A spool of welding wire must not run on when the feeder stops, or its turns spill. A brake washer between its hub and the fixed spindle prevents that.

- Spindle Ø20, with a fixed steel collar, Ø62, whose flat face looks toward the hub. Four M6 threaded holes, on a 44 mm circle, open in that face; their screws end 2 mm below it.
- The plastic hub turns on the spindle; its flat flange is Ø104.
- The gap between the two faces is 2 mm.
- A spring presses the hub toward the collar with about 63 N.
- Wanted drag from this washer alone: 0.3 to 0.6 N·m, steady from the first turn and without squeal.
- It runs dry, in dust, at a few turns a minute.
- It should be cheap to renew. 300 a year.

The drag needs a material with steady dry friction against steel and plastic that does not stick when it starts. Cork does that quietly, and its slight give evens out faces that are not quite parallel.

The washer covers the collar's whole face, Ø62, with a 20.5 mm hole that turns freely on the spindle. Its mean friction radius is then about 22 mm. With a friction coefficient near 0.3, the drag is 0.3 × 63 N × 0.022 m ≈ 0.42 N·m, in the middle of the wanted range. The coefficient varies with the sheet, so the first batch should be measured.

The pressure is only 63 N over 2,690 mm², or 0.02 N/mm², so wear should be slow. The four holes in the collar take only 4% of that area, but their edges must be free of burrs, or they would scrape the cork. The 2 mm thickness fills the gap. Two round cuts from sheet make the piece, and it slips off the spindle once the hub is out.

The model, in CadQuery:

```python
"""Friction washer."""

import cadquery as cq

SPINDLE_D = 20
SPINDLE_COLLAR = 62
DRAG_WASHER = 2

result = (
    cq.Workplane("XY")
    .circle(SPINDLE_COLLAR / 2)
    .circle((SPINDLE_D + 0.5) / 2)
    .extrude(DRAG_WASHER)
)
```
